Front shell of a toy robot's left arm, shoulder to wrist. Datum: shoulder centre; x outward, y back, z up.

- The arm turns by hand on an axis rising outward at 15 degrees. Inboard along it: the torso's 13.2 mm bore from 7 to 10.5 mm, its edges chamfered 0.5 mm outside and 0.4 mm inside, a space 20 mm across to 13.7 mm, then a 6 x 2 O-ring at 14.45 mm, to be carried by the arm. The torso closes round all this from front and back.
- The rear shell meets it at y = 0. Screws 2.6 x 8 reach 6.5 mm into this part at (x 17.5, z -17) and (28.4, -46.4), through recesses in the rear shell, 5.7 mm wide and 0.8 mm deep.
- A round cap, 25.4 mm across, sits at y = -7.5, with a 5.2 mm boss on the centre and a 2 mm pin 7.5 mm outboard along the arm's axis. A third 2.6 x 8 screw, through the rear shell, enters the boss and holds the cap.
- The hand's tab, 8.6 x 4.4 mm, enters at (31.4, -55.3), tilted 18.8 degrees, and surrounds the lower screw.

Test pull: 70 N outward at the wrist. The carton ends at x = 45.5. 60,000 yearly.

The pull decides the shoulder. 70 N acts 53.5 mm below the peg's root, so the joint sees 3.7 N m, shared with the rear shell. I mould half of the peg in one piece with this shell, in ABS. Closed, the peg is 13 mm across with a 2.2 mm wall: 174 mm³ and 21 MPa nominal. The root's corner will see more, so the pull must be tested.

Behind the torso's wall the peg has a 19 mm flange, which can't pass the bore, and then a stub with a groove for the O-ring. Two ribs run from the peg's root across the shoulder and spread the load into the shell.

The shell is 1.5 mm thick, with a padded upper arm and forearm; ribs back the creases. Two 5.5 mm bosses take the screws and stand 0.8 mm proud to enter the rear shell and line the halves up. The lower one also passes through the hand's tab, so the hand can't be drawn out.

A round recess takes the cap, with a hole for its boss and one for the pin that stops it turning.

CAD program (CadQuery, mm):

```python
"""Left arm front."""

from math import radians, tan
import cadquery as cq

WALL = 1.5
DRAFT = 1
PIN_DRAFT = 0.6  # on bosses, wells and ribs
GAP = 0.15  # round a piece that lies in an opening
RIB = 1.2
REACH = 120  # past the outside of any piece
PILOT_D = 2.1
BOSS_D = 5.5
SHOULDER_TILT = 15
SHOULDER_R, SHOULDER_SEAT, SHOULDER_BACK = 13.8, 7, 14
SEAT_T = 3.5
PEG_D, PEG_WALL, PEG_FLANGE_D, PEG_FLANGE_T = 13, 2.2, 19, 2.5
RING_D = 6
RING_GROOVE = 2.6
PEG_RIBS = [(9, -6), (13, 6)]  # from the peg's root across the shoulder to these points
STUB_LIP_D, STUB_LIP_T = 7.6, 1.1
CAP_R = 12.7
CAP_Y = -7.5
CAP_PEG_X, CAP_PEG_D = 7.5, 2
UPPER_ARM = [(17.6, 9.5), (1.3, -14.3), (13, -35.7), (26, -29), (29.6, -17)]
UPPER_ARM_CREST, UPPER_ARM_DEPTH = (16.5, -20), 9.6
FOREARM = [(35.8, -14.3), (12.3, -34.3), (13, -42), (21.5, -58.4), (40.3, -52), (40.2, -37)]
FOREARM_CREST, FOREARM_DEPTH = (28, -42), 11.5
ARM_CORNER_R = 3.2
ARM_CROWN = [(0, 1), (0.3, 0.985), (0.58, 0.94), (0.8, 0.86), (0.94, 0.74), (1, 0.56)]  # share of the depth, scale of the outline
ARM_SCREWS = [(17.5, -17), (28.4, -46.4)]
ARM_SPIGOT = 0.8  # the bosses enter the rear half
ARM_RIBS = [((3, -13.3), (13.2, 0.5)), ((13, -34.6), (26.6, -23.8))]  # behind the creases
WRIST, WRIST_TURN = (31.4, -55.3), 18.8
WRIST_TAB_W, WRIST_TAB_T = 8.6, 4.4
PEG_END = SHOULDER_SEAT + SEAT_T + GAP + PEG_FLANGE_T  # from the middle of the shoulder
AHEAD = (0, -1, 0)


def slope(degrees):
    return tan(radians(degrees))


def post(at, length, d, draft=PIN_DRAFT):
    """A round post or hole of diameter d at its start, which widens by its draft."""
    at, way = cq.Vector(*at), cq.Vector(*AHEAD)
    if not draft:
        return cq.Workplane(obj=cq.Solid.makeCylinder(d / 2, length, at, way))
    return cq.Workplane(obj=cq.Solid.makeCone(d / 2, d / 2 + length * slope(draft), length, at, way))


def rib(at, length, wide, thick, across=(1, 0, 0)):
    """A rib or slot, wide x thick at its start, which thickens by its draft."""
    more = 2 * length * slope(PIN_DRAFT)
    return (
        cq.Workplane(cq.Plane(at, across, AHEAD))
        .rect(wide, thick)
        .workplane(offset=length)
        .rect(wide + more, thick + more)
        .loft(ruled=True)
    )


def tilted(shape):
    """Turned from the upright onto the shoulder's axis."""
    return shape.rotate((0, 0, 0), (0, 1, 0), -SHOULDER_TILT)


def pillow(corners, crest, depth, inset):
    """Half of an arm's segment: its outline at the seam, shrinking toward the crest."""
    cx, cz = crest
    outline = cq.Wire.makePolygon([cq.Vector(x - cx, z - cz, 0) for x, z in corners], close=True)
    outline = outline.fillet2D(ARM_CORNER_R, outline.Vertices())
    if inset:
        outline = outline.offset2D(-inset, "arc")[0]
    sections = [
        outline.scale(size).moved(cq.Location(cq.Plane((cx, -share * (depth - inset), cz), (1, 0, 0), AHEAD)))
        for share, size in ARM_CROWN
    ]
    return cq.Workplane(obj=cq.Solid.makeLoft(sections))


def arm_form(inset):
    r, flat = SHOULDER_R - inset, SHOULDER_SEAT - 0.05 - inset
    lean = 20 * slope(DRAFT)
    seat = (
        cq.Workplane("XY")
        .polyline([(-flat, 0), (-20, 0), (lean - 20, -20), (lean - flat, -20)])
        .close()
        .extrude(20, both=True)
    )
    return (
        cq.Workplane("XY")
        .polyline([(0, 0), (-r, 0), (0.7 - r, CAP_Y + inset), (0, CAP_Y + inset)])
        .close()
        .revolve(360, (0, 0, 0), (0, 1, 0))
        .union(pillow(UPPER_ARM, UPPER_ARM_CREST, UPPER_ARM_DEPTH, inset))
        .union(pillow(FOREARM, FOREARM_CREST, FOREARM_DEPTH, inset))
        .cut(post((0, CAP_Y + inset, 0), 5, 2 * (CAP_R + GAP + inset), 10))
        .cut(tilted(seat))
    )


def arm_peg():
    """Half of the shoulder's peg: journal, flange with a lead-in, and the stub that carries the friction ring."""
    r, flange, stub, lip = PEG_D / 2, PEG_FLANGE_D / 2, RING_D / 2, STUB_LIP_D / 2
    flat, face, groove = 0.05 - SHOULDER_SEAT, PEG_FLANGE_T - PEG_END, -PEG_END - RING_GROOVE
    peg = (
        cq.Workplane("XZ")
        .polyline([
            (flat + 0.5, 0), (flat + 0.5, r + 0.4), (flat + 0.1, r + 0.4), (flat - 0.3, r),
            (face + 0.4, r), (face, r + 0.4), (face - 0.06, flange - 0.7),
            (face - 0.5, flange), (0.15 - PEG_END, flange), (-PEG_END, stub),
            (groove, stub), (groove - 0.05, lip), (groove - 0.5, lip),
            (groove - STUB_LIP_T, stub - 0.2), (groove - STUB_LIP_T - 0.1, 0),
        ])
        .close()
        .revolve(180, (0, 0, 0), (1, 0, 0))
    )
    return tilted(peg)


def wrist_notch():
    return (
        cq.Workplane("XY")
        .box(WRIST_TAB_W + 2 * GAP, WRIST_TAB_T + GAP, 4, centered=(True, False, False))
        .translate((0, -WRIST_TAB_T - GAP, -1))
        .rotate((0, 0, 0), (0, 1, 0), -WRIST_TURN)
        .translate((WRIST[0], 0, WRIST[1]))
    )


def peg_core():
    """The hollow of the peg, which opens into the shoulder."""
    r, end, start = PEG_D / 2 - PEG_WALL, PEG_FLANGE_T - PEG_END, WALL + 0.4 - SHOULDER_SEAT
    core = (
        cq.Workplane("XZ")
        .polyline([(start, 0), (start - 0.1, r), (end + 0.6, r), (end + 0.1, r - 0.5), (end, 0)])
        .close()
        .revolve(360, (0, 0, 0), (1, 0, 0))
    )
    return tilted(core)


def arm_front():
    mid_wall = arm_form(WALL / 2)  # bosses and ribs end inside the wall that they stand on
    arm = arm_form(0).cut(arm_form(WALL))

    for (x0, z0), (x1, z1) in ARM_RIBS:
        along = cq.Vector(x1 - x0, 0, z1 - z0)
        middle = ((x0 + x1) / 2, 0, (z0 + z1) / 2)
        arm = arm.union(rib(middle, 10, along.Length, WALL, along).intersect(mid_wall))
    for x, z in PEG_RIBS:
        root = rib(((x - SHOULDER_SEAT) / 2, 0, z), SHOULDER_BACK, x + SHOULDER_SEAT, RIB)
        arm = arm.union(tilted(root).intersect(mid_wall))
    arm = arm.union(arm_peg()).cut(peg_core()).cut(wrist_notch())

    outside = (
        cq.Workplane("XY")
        .box(2 * REACH, REACH, 2 * REACH)
        .translate((0, -REACH / 2, 0))
        .cut(mid_wall)
    )
    for x, z in ARM_SCREWS:
        arm = arm.union(post((x, ARM_SPIGOT, z), REACH / 2, BOSS_D).cut(outside))

    x, z = ARM_SCREWS[1]  # a cross of ribs backs the hand's tab
    for sides in ((WRIST_TAB_W + 1, RIB), (RIB, WRIST_TAB_W + 1)):
        arm = arm.union(rib((x, -WRIST_TAB_T - GAP, z), 10, *sides).intersect(mid_wall))

    # Pilot holes, cored down to the wall.
    for (x, z), depth in zip(ARM_SCREWS, (UPPER_ARM_DEPTH, FOREARM_DEPTH)):
        arm = arm.cut(post((x, ARM_SPIGOT, z), ARM_SPIGOT + depth - WALL - 0.3, PILOT_D, -PIN_DRAFT))

    arm = arm.cut(post((0, 0, 0), 10, BOSS_D + 0.4, 0))  # for the cap's boss
    return arm.cut(tilted(post((CAP_PEG_X, 0, 0), 10, CAP_PEG_D + 0.2, 0)))


result = arm_front()
```
